Design the shaft of a 1306-size drone motor. Measure from the underside of the motor's foot, upward.

It runs in two bearings of 2 mm bore, at 0.3 to 2.8 mm and 8.8 to 11.3 mm. Their inner rings are 2.9 mm across, and nothing that turns may touch the shields outside them. The rotor's bell has a 2 mm bore that starts at 12 mm and is 6.5 mm deep; it must be fixed there for good and can't sink onto the bearing.

Under the lower bearing come a 0.2 mm shim and a DIN 6799 clip of size 1.5, 0.4 mm thick, with 0.1 mm of end play in all. The rotor has to come out again once the clip is off.

The propeller pulls up with 1.8 N; a crash can push down with 20 N. Speed reaches 20,900 rpm outdoors. Yearly need: 12,000.

Two fits on one thin rod decide this part: a push fit in the bearings and a press fit in the bell. The shaft is 2 mm across where it runs in the bearings, and the top end is 0.015 mm thicker for the bell, over 5.3 mm including its lead-in.

A collar, 2.8 mm across and 0.7 mm high, fills the space from the upper bearing to the bell. It stops the bell when it is pressed home, and stays inside the 2.9 mm inner ring. A 20 N push presses it on that ring with 20 / (π/4 x (2.8² - 2²)) = 6.6 MPa.

The clip's groove is 1.5 mm in diameter and 0.5 mm wide, from -0.4 to 0.1 mm. The shaft ends at -1.2 mm, which leaves a land below the groove.

Stainless steel 420 can be turned soft and then hardened. The ends and groove are turned first, and the fits are plunge-ground after hardening. Both ends have 0.3 mm lead-ins.

The model, in CadQuery:

```python
"""Shaft."""

import cadquery as cq

TUBE_TOP = 11.3
BEARING_LOW = 0.3
SHAFT_D, SHAFT_LOW, SHAFT_TOP = 2, -1.2, 17.3
SHAFT_PRESS = 0.015  # its end is thicker by the bell's press fit
COLLAR_D, COLLAR_H = 2.8, 0.7  # the bell is pressed home on the shaft's collar, which stands on the upper bearing
BELL_LOW = TUBE_TOP + COLLAR_H
SHIM_T, CLIP_T, CLIP_GROOVE_D, CLIP_GROOVE_W = 0.2, 0.4, 1.5, 0.5  # DIN 6799 1.5
END_PLAY = 0.1  # of the rotor, set by choosing the shim from 0.1 to 0.3 in steps of 0.05
CLIP_Z = BEARING_LOW - SHIM_T - END_PLAY - CLIP_T


def turned(profile):
    """A solid of revolution about z, from corners (radius, z)."""
    return cq.Workplane("XZ").polyline(profile).close().revolve(360, (0, 0, 0), (0, 1, 0))


LEAD_IN = 0.3
SHAFT_COLLAR = [(SHAFT_D / 2, TUBE_TOP), (COLLAR_D / 2, TUBE_TOP), (COLLAR_D / 2, BELL_LOW), ((SHAFT_D + SHAFT_PRESS) / 2, BELL_LOW)]

r, g = SHAFT_D / 2, CLIP_GROOVE_D / 2

result = turned([(0, SHAFT_LOW), (r - LEAD_IN, SHAFT_LOW), (r, SHAFT_LOW + LEAD_IN), (r, CLIP_Z), (g, CLIP_Z), (g, CLIP_Z + CLIP_GROOVE_W), (r, CLIP_Z + CLIP_GROOVE_W),
               *SHAFT_COLLAR, (r + SHAFT_PRESS / 2, SHAFT_TOP - LEAD_IN), (r - LEAD_IN, SHAFT_TOP), (0, SHAFT_TOP)])
```
